A robot's white plastic deck slopes steeply where one of its screws must hold it down. This piece gives the screw a level seat and fills the hole in the slope neatly. Heights are from the deck's bottom edge, on the screw's axis.

- The deck is 2.5 mm thick with an 18.2 mm hole. The axis stands 205 mm from the robot's centre, 34° from the front, on the left as one faces the robot.
- There the deck's surface is about 36 mm high and falls outward at about 49°.
- The screw is an M4 × 25 socket head, 7 mm across, driven from above. Its nut ends 7.5 mm below the deck's bottom edge.
- The piece stands on the cover below, at height 0.
- Clamping force: 500 N.
- It is seen from above and wiped with disinfectant.
- Needed: 200 a year.

The top has to follow a slope that suits this one place on the deck. With 200 a year and such a shape, printing in PA12 is the obvious way; white paint matches the deck.

The piece is a 17.7 mm cylinder. One of 18 mm would leave 0.1 mm a side in the hole, which is too little for a print: PA12 comes out within about ±0.3 mm, so a piece might measure 18.3 mm before it is painted, and not enter the hole. At 17.7 mm, 0.1 to 0.4 mm a side is left for paint and adhesive. Its top is cut to the deck's own surface, so it ends flush all round: about 48 mm high at its highest, on the inner side, and 25 mm at its lowest, on the outer.

The screw's seat lies 14 mm up. From there 14 + 7.5 = 21.5 mm reaches through the nut, and the 25 mm screw passes it by 3.5 mm. The head ends at 18 mm, still below the lowest rim. A 15 mm bore leaves room for the head and key, with a 1.35 mm wall.

Below the seat the cylinder is solid but for a 4.5 mm hole. It carries the clamping force straight down: 500 N under the head is 22 MPa.

CAD program (CadQuery, mm):

```python
"""Front left well."""

import math
import cadquery as cq

CLEAR = {2: 2.6, 3: 3.4, 4: 4.5, 5: 5.5, 6: 6.6, 8: 9}  # clearance holes, ISO 273
DECK_R = 236
DECK_H = 48
WELL_R, WELL_ANGLES = 205, (34, -34, 108, -108, 180)  # from the front
WELL_D = 17.7  # printed up to 0.3 over, it still enters the deck's 18.2 hole
WELL_BORE = 15
WELL_FLOOR = 14
TOWER_HALF = 160
TOWER_CORNER = 45
TURNS = (0, 90, 180, 270)


def sin(degrees):
    return math.sin(math.radians(degrees))


def cos(degrees):
    return math.cos(math.radians(degrees))


def well_at(angle):
    return cq.Vector(WELL_R * sin(angle), -WELL_R * cos(angle), 0)


def deck_section(z):
    """The flare's outline at a height: eight arcs that run from the circle below to the tower's rounded square."""
    rise, half, flat = z / DECK_H, TOWER_HALF + 1, TOWER_HALF - TOWER_CORNER
    crest = flat + (TOWER_CORNER + 1) * cos(45)
    quarter = []
    for top in ((half, -flat), (half, 0), (half, flat), (crest, crest)):
        top = cq.Vector(*top)
        foot = top.normalized() * DECK_R
        quarter.append(foot + (top - foot) * rise)
    p = [
        cq.Vector(q.x * cos(turn) - q.y * sin(turn), q.x * sin(turn) + q.y * cos(turn), z)
        for turn in TURNS
        for q in quarter
    ]

    def side(a, b, c):
        if ((a + c) * 0.5 - b).Length < 1e-6:
            return cq.Edge.makeLine(a, c)
        return cq.Edge.makeThreePointArc(a, b, c)

    return cq.Wire.assembleEdges([side(p[k], p[k + 1], p[(k + 2) % 16]) for k in range(0, 16, 2)])


def deck_body():
    return cq.Workplane(obj=cq.Solid.makeLoft([deck_section(0), deck_section(DECK_H)], True))


angle = WELL_ANGLES[1]

well = (
    cq.Workplane("XY")
    .circle(WELL_D / 2)
    .extrude(DECK_H)
    .faces(">Z")
    .workplane()
    .cboreHole(CLEAR[4], WELL_BORE, DECK_H - WELL_FLOOR)
    .intersect(deck_body().translate(well_at(angle) * -1))
)

result = well
```
